Our survey drone weighs about 9 kg and stands on two runners, 555 mm apart. Design the runner.

It is held at mid-length, which is the datum, in a fitting with a 16.1 mm bore that covers 14.5 mm to each side. An M3 screw crosses the bore there, in line with the leg. Towards each end goes a foam sleeve, 76 mm long with a 15.5 mm bore, and only the sleeves touch the ground. Stock rubber plugs for 16 mm tube close the ends and add 7 mm each.

So that a gust or a slope doesn't tip the aircraft, the ground contacts should reach at least 200 mm fore and aft. The runner lies along the 600 mm side of the transport case.

A hard landing puts 130 N on one runner, shared by its two sleeves. The legs lift in flight, so weight here costs motor torque. 200 a year, used on wet grass and gravel.

The bore, sleeves and plugs all call for a 16 mm tube, and weight rules out a solid bar. I take 6061-T6 tube with a 0.8 mm wall, sawn to length, drilled once and anodised.

At 480 mm long, with the sleeves just inside the ends, the contacts reach 239 mm each way. With plugs it is 494 mm, which fits the case.

In a hard landing each sleeve pushes with 65 N, centred 201 mm from the middle: 13.1 N·m. The worst section is at the cross hole, where 3.4 mm is missing from top and bottom. About 99 mm³ of section modulus remains, so the stress is 132 MPa if the fitting gives no support at all. The alloy yields near 275 MPa.

The 3.4 mm hole goes through both walls, so one M3 screw fixes the runner both along its length and against turning.

The model, in OpenSCAD:

```openscad
// Skid.

$fn = 96;

CLEAR = 3.4;  // M3 clearance hole
TUBE_WALL = 0.8;
SKID_D = 16;
SKID_L = 480;
eps = 0.01;

module rod(d, length) {
    rotate([-90, 0, 0])
        cylinder(d = d, h = length, center = true);
}

module skid() {
    difference() {
        rod(SKID_D, SKID_L);
        rod(SKID_D - 2 * TUBE_WALL, SKID_L + 2 * eps);
        cylinder(d = CLEAR, h = 2 * SKID_D, center = true);
    }
}

skid();
```
